- Inside a robot joint, this part carries the slow output's rotation back to an encoder, and shields a 4 mm wire bundle from the fast motor shaft around it.
- Positions along the axis, from the output end:
  - 0 to 5.7 mm: output flange, bore 17.04 mm, which drives the part
  - 6.7 to 9.7 mm: grease seal for a 17 mm shaft; it turns with the motor
  - 9.7 to 89.4 mm: hollow motor shaft, bore 19 mm, up to 3,030 rpm; no contact allowed
  - 92.2 to 96.2 mm: ball bearing, bore 17 mm
  - 96.4 to 101.2 mm: encoder hub, bore 17.02 mm, held by set screws
- The output turns at up to 30 rpm, a full turn either way, and the wires twist inside.
- Torque: only the drag of seal and bearing.
- Quantity: 4,500 a year.

The seal decides the material. Its lip runs on the tube at π × 0.017 × 3,030 / 60 = 2.7 m/s, which would wear a groove in a soft surface. So the tube is C45, turned, hardened and plunge ground, which leaves no spiral marks that could pump grease past the lip.

The outside is 17 mm over the whole length, so seal, bearing and hub share one ground diameter, with 1 mm a side to the motor shaft. A wall of 1.5 mm leaves a 14 mm bore, and the 4 mm bundle can twist freely in it.

The tube is 100.7 mm long and ends 0.5 mm short of the hub's roof, so the hub can be shifted to set the encoder's gap. Both ends have lead-ins, 0.5 mm long and 0.3 mm deep, which ease them into flange, bearing and hub. They don't spare the seal's lip: they rise at 31°, where a lip wants about 1 mm of depth at 15° to 25°. So the encoder end must pass the seal under a thin tapered mounting sleeve, at most 18 mm outside, which is pulled off where it leaves the motor shaft. The output end is bonded into the flange, as the torque is small.

CAD program (FreeCAD, mm):

```python
"""Large wire tube."""

import FreeCAD as App
import Part
from FreeCAD import Vector

LEAD = 0.5
EASE = 0.3
SHIELD_PILOT = 2
SHIELD_T = 3.5
PLATE_Z = 12
PLATE_T = 2.5
READER_H = 3
READ_GAP = 0.5


class Module:
    """Sizes of a joint module. Its z is the joint's axis, from output to cap; its x is the axis of the side port."""

    def __init__(self, out, gear_z, gear_h, floor_t, tube_r, tube_wall, boss_h, stack, coil):
        self.out = out
        self.tube_r = tube_r
        self.tube_wall = tube_wall
        self.shoulder = gear_z + gear_h
        self.floor = self.shoulder + floor_t
        self.boss_top = self.floor + boss_h
        self.stack_z = self.boss_top + 1
        self.coil_top = self.stack_z + stack + coil
        self.sleeve_top = self.coil_top + 1 + SHIELD_PILOT
        self.deck = self.sleeve_top + SHIELD_T
        self.plate_z = self.deck + PLATE_Z
        self.plate_top = self.plate_z + PLATE_T
        self.ring_z = self.plate_top + READER_H + READ_GAP
        self.tube_top = self.ring_z + 1


LARGE = Module(
    out=65.2,
    gear_z=-58, gear_h=34,
    floor_t=6.5, tube_r=8.5, tube_wall=1.5,
    boss_h=6,
    stack=16, coil=6)


def section(*points):
    """Half section of a round piece, as (radius, z)."""
    corners = [Vector(r, 0, z) for r, z in points]
    return Part.Face(Part.makePolygon(corners + corners[:1]))


def tube_foot(m):
    return 1.5 - m.out


def make_wire_tube(m):
    """Brings the output's turn back to the absolute encoder, and keeps the wires off the motor shaft. It is hard and plunge ground for the seal's lip."""
    bore, r, length = m.tube_r - m.tube_wall, m.tube_r, m.tube_top - tube_foot(m)
    end = m.tube_r - EASE
    profile = section((bore, 0), (end, 0), (r, LEAD), (r, length - LEAD), (end, length), (bore, length))
    return profile.revolve(Vector(0, 0, 0), Vector(0, 0, 1), 360)


result = make_wire_tube(LARGE)
Part.show(result)
```
